- **Place:** the middle of a four-stage wheel drive. This gear takes torque from one pinion and passes it on through its own, slowing by 2.75:1 each time.
- **Datum:** z = 0 is its lower face; it turns on a fixed 2 mm steel pin.
- **Driver:** PA6 pinion, 12 teeth, module 0.5, 20°, shift +0.3, 11.25 mm away, in mesh from z = 0 to 2.4.
- **Driven:** glass-filled PA6 wheel, 33 teeth, module 0.5, shift −0.3, 11.25 mm away on the other side, from z = 2.7 to 6.2.
- **End stops:** a 5 mm boss at z = −0.15 and a 4.6 mm boss at z = 6.5.
- **Close neighbour:** another gear's flat face sweeps 0.3 mm below this one.
- **Torque:** 30 mN m running, 88 mN m at the motor's limit; about 620 rpm, both ways, greased.
- 200,000 a year, two in each robot.

The neighbours settle the tooth counts: 33 teeth shifted by −0.3 against the driver, and 12 shifted by +0.3 for the next wheel. Both sit in one acetal moulding, so no joint has to carry torque between them. Acetal also runs against PA6 on both sides, and unlike plastics wear less on each other.

- **Widths:** the wheel is 2.4 mm wide. The pinion carries more, 88 / 3 = 29 N at the limit, so it is 3.85 mm long and covers the next wheel's full 3.5 mm. That gives roughly 50 MPa at the tooth root for short peaks and 17 MPa running.
- **Bore:** 2.15 mm, free on the pin.
- **Length:** 6.25 mm leaves 0.4 mm of end play between the bosses.
- **Gate:** in a dimple 0.5 mm deep, 4.6 mm from the axis. A gate mark there touches neither the boss nor the gear that passes below.

The model, in build123d:

```python
"""Second gear."""

import functools
import math
from build123d import *

RIB_DRAFT = 0.6
GATE_SINK = 0.5
FINE = 0.5
PINION = 12
STEP_TEETH = 33
SHIFT = 0.3
GEAR_PLANES, GEAR_FACES = (1.9, 4.1, 6.8, 10.6), (1.9, 2.4, 3.5, 3.7)  # where the drive's four stages start along their axes, and their widths, each wider than the one before; this gear's z = 0 lies at 4.1
GEAR_GATE = (4.6, 0)
ADD = Mode.ADD
CUT = Mode.SUBTRACT


def discs(d, places=((0, 0),)):
    with BuildSketch() as sketch:
        with Locations(*places):
            Circle(d / 2)
    return sketch.sketch


@functools.cache
def teeth(module, count, shift, phase=0.0):
    """Involute teeth of 20 degrees with round roots, thinned by 0.07 module for backlash; one points along x, turned by phase pitches."""
    pitch, pressure = module * count / 2, math.radians(20)
    base, tip, root = pitch * math.cos(pressure), pitch + module * (1 + shift), pitch - module * (1.25 - shift)
    involute = lambda angle: math.tan(angle) - angle
    half = lambda r: (math.pi / 2 + 2 * shift * math.tan(pressure) - 0.07) / count + involute(pressure) - involute(math.acos(min(base / r, 1)))
    foot = root + 0.22 * module
    radii = (foot, (foot + tip) / 2, tip)
    with BuildSketch() as sketch:
        with BuildLine():
            for k in range(count):
                middle = 2 * math.pi * (k + phase) / count
                at = lambda r, side, turn=middle: (r * math.cos(turn + side * half(r)), r * math.sin(turn + side * half(r)))
                ThreePointArc(*(at(r, -1) for r in radii))
                Line(at(tip, -1), at(tip, 1))
                ThreePointArc(*(at(r, 1) for r in reversed(radii)))
                ThreePointArc(at(foot, 1), at(root, 0, middle + math.pi / count), at(foot, -1, middle + 2 * math.pi / count))
        make_face()
    return sketch.sketch


def prism(sketch, z0, z1, taper=RIB_DRAFT, on=Plane.XY):
    """The sketch extruded from z0 to z1 of that plane, with its sides drafted inward on the way."""
    solids = []
    for face in sketch.faces():
        solid = Solid.extrude(face.moved(Pos(0, 0, z0)), (0, 0, z1 - z0))
        if taper:
            sides = [side for side in solid.faces() if abs(side.normal_at().Z) < 0.5]
            solid = solid.draft(sides, Plane((0, 0, z0), z_dir=(0, 0, z1 - z0)), taper)
        solids.append(solid.moved(on.location))
    return solids


def pad(sketch, z0, z1, taper=RIB_DRAFT, mode=ADD, on=Plane.XY, twin=False):
    """A drafted extrusion; twin repeats it mirrored in the YZ plane."""
    solids = prism(sketch, z0, z1, taper, on)
    add(solids + [solid.mirror(Plane.YZ) for solid in solids if twin], mode=mode)


def pocket(sketch, z0, z1, taper=RIB_DRAFT, on=Plane.XY, twin=False):
    pad(sketch, z0, z1, taper, CUT, on, twin)


def holes(d, places, z0, z1, on=Plane.XY):
    pad(discs(d, places), z0, z1, 0, CUT, on)


stage = 1
module = FINE

face, top = GEAR_FACES[stage], GEAR_PLANES[stage + 1] + GEAR_FACES[stage + 1] - GEAR_PLANES[stage] + 0.05
with BuildPart() as part:
    pad(teeth(FINE, STEP_TEETH, -SHIFT), 0, face, 0)
    pad(teeth(module, PINION, SHIFT), face, top, 0)
    holes(2.15, [(0, 0)], 0, top)
    pocket(discs(3, [GEAR_GATE]), 0, GATE_SINK, 20)  # sinks the gate, clear of the boss that the gear runs on

result = part.part
```
